- Outer skin of a guided vehicle's frame: closes the right flank and the deck margin behind the battery hatch. 20 a year.
- Datum: vehicle centre at floor level; x right, y rearward, z up; right is as seen by someone who stands ahead and faces the vehicle.
- Inner frame plates end at x 418.65 and z 326.65, from y -100 to 1886; the belly is at z 25.
- A cover's foot lands on the deck along x 272 to 274.
- Lifting collar at (348, 1438): 76 mm body through the deck, six M8 on a 96 circle.
- Cover brackets: M6 at x 284 and 302, at y 66, 928, 1240 and 1735.
- Rub strip at z 245 and edge carrier at z 54: M6 at y -71, 299, 669, 1039, 1100, 1480 and 1860.
- Charging window 92 x 88 at y 1529, z 152; grease access at y 1438, z 131; cable at y 1130, z 37.
- Cross plates at y 1298 and 1598 bring about 6 kN down into the wall.
- Indoors; hands touch the edges.

Wall and deck margin meet along nearly 2 m, so I make them one sheet with one bend, which saves a long visible weld. It is laser-cut and folded S235, which welds readily to the frame plates.

The load doesn't set the thickness: 6 kN over the 220 x 6.35 mm of wall left above and below the charging window is only about 4 MPa in shear. The strips' and carriers' screws do. They thread straight into the wall, and 6.35 mm gives M6 one diameter of thread, so no nuts are needed in the closed box behind.

The inside bend radius is 9.5 mm, 1.5 times the thickness. The deck margin runs in to x 270, so the cover's foot lands on it. The collar's hole is 76.5 mm, a quarter of a millimetre free all round, with 9 mm screw holes. The outermost of these, at x 396, comes within 8.65 mm of the bend, less than twice the thickness, and folding can pull it out of round, so it must be drilled after the fold. The charging window has 4 mm corners. The 22 mm hole that the deck has for a rod on the left side is left out here: nothing would pass through it, and it would only let dirt into the box. Cut edges are broken by 0.3 mm for hands.

The part in OpenSCAD (millimetres):

```openscad
// Right rear shell.

$fn = 96;
eps = 0.01;

SHELL_T = 6.35;
FREE_6 = 6.6;
FREE_8 = 9;
EDGE_BREAK = 0.3;  // on cut edges that a hand meets, and in holes that take a finger
HALF_W = 425;
BOTTOM = 25;
DECK = 333;
END_Y = 1886;
SHELL_R = 9.5;
DECK_EDGE = 270;
POST_X = 348;
POST_Y = 1438;
CHARGE_WINDOW = [1529, 152, 92, 88];
WINDOW_R = 4;
GREASE_Z = 131;  // a pointed nozzle reaches the cup nipple of each worm gear
HATCH_Y1 = -100;
STRIP_Z = 245;
CARRIER_SCREW_Z = 54;
EDGE_LEAD_Z = 37;
END_SCREWS = [for (k = [0:2]) 1100 + k * 380];
MID_SCREWS = [for (k = [0:3]) -71 + k * 370];
SIDE_SCREWS = concat(MID_SCREWS, END_SCREWS);
EDGE_LEAD_Y = 1130;
BRACKET_SCREW_XS = [284, 302];
END_COVER_SCREWS = [1240, 1735];
MID_COVER_SCREWS = [66, 928];
BRACKET_YS = concat(MID_COVER_SCREWS, END_COVER_SCREWS);
COLLAR_D = 76;
COLLAR_PCD = 96;

function circle_of(count, d, centre = [0, 0]) =
    [for (k = [0:count - 1]) centre + d / 2 * [cos(k * 360 / count), sin(k * 360 / count)]];

// Frames on the outer faces, with z pointing out of the metal.
module on_deck() {
    translate([0, 0, DECK]) children();
}

module on_wall() {
    translate([HALF_W, 0, 0]) rotate([90, 0, 90]) children();
}

// Extrudes an XZ section from one y to another.
module along_y(a, b) {
    translate([0, max(a, b), 0]) rotate([90, 0, 0])
        linear_extrude(abs(b - a)) children();
}

// The section enclosed by the bent sheet, at a depth below its outer face.
module enclosed(depth, margin) {
    r = SHELL_R + SHELL_T;
    x = DECK_EDGE + margin;
    z = BOTTOM + margin;
    hull() {
        polygon([[x, z], [HALF_W - depth, z], [x, DECK - depth]]);
        translate([HALF_W - r, DECK - r]) circle(r - depth);
    }
}

// Widens the inside at an end; way points out of the shell.
module end_break(y, way) {
    e = EDGE_BREAK;
    hull() {
        along_y(y - way * 3 * e, y - way * (3 * e - eps))
            enclosed(SHELL_T + 2 * e, -1);
        along_y(y + way * e, y + way * (e + eps))
            enclosed(SHELL_T - 2 * e, -1);
    }
}

module bent_sheet() {
    e = EDGE_BREAK;
    difference() {
        hull() {
            along_y(HATCH_Y1 + e, END_Y - e) enclosed(0, e);
            along_y(HATCH_Y1, END_Y) enclosed(e, 0);
        }
        along_y(HATCH_Y1 - 1, END_Y + 1) {
            enclosed(SHELL_T, -1);
            // inner edges along the bottom and the deck
            for (p = [[HALF_W - SHELL_T, BOTTOM], [DECK_EDGE, DECK - SHELL_T]])
                translate(p) polygon([[-e, -e], [2 * e, -e], [-e, 2 * e]]);
        }
        end_break(HATCH_Y1, -1);
        end_break(END_Y, 1);
    }
}

module drill(points, d) {
    for (p = points)
        translate([p[0], p[1], -SHELL_T - eps])
            cylinder(d = d, h = SHELL_T + 2 * eps);
}

// Cuts an opening and chamfers its edges on both faces.
module opening() {
    e = EDGE_BREAK;
    translate([0, 0, -SHELL_T / 2]) {
        linear_extrude(SHELL_T + 2 * eps, center = true) children();
        for (m = [0, 1]) mirror([0, 0, m]) translate([0, 0, SHELL_T / 2])
            hull() {
                translate([0, 0, -3 * e]) linear_extrude(eps)
                    offset(delta = -2 * e) children();
                translate([0, 0, e]) linear_extrude(eps)
                    offset(delta = 2 * e) children();
            }
    }
}

difference() {
    bent_sheet();

    on_deck() {
        translate([POST_X, POST_Y, 0])
            opening() circle(d = COLLAR_D + 0.5, $fn = 192);
        drill(circle_of(6, COLLAR_PCD, [POST_X, POST_Y]), FREE_8);
        drill([for (x = BRACKET_SCREW_XS, y = BRACKET_YS) [x, y]], FREE_6);
    }

    on_wall() {
        drill([[POST_Y, GREASE_Z]], 10);
        drill([for (y = SIDE_SCREWS, z = [STRIP_Z, CARRIER_SCREW_Z]) [y, z]], 6);
        drill([[EDGE_LEAD_Y, EDGE_LEAD_Z]], 10);
        translate([CHARGE_WINDOW[0], CHARGE_WINDOW[1], 0])
            opening() offset(r = WINDOW_R)
                square([CHARGE_WINDOW[2] - 2 * WINDOW_R, CHARGE_WINDOW[3] - 2 * WINDOW_R], center = true);
    }
}
```
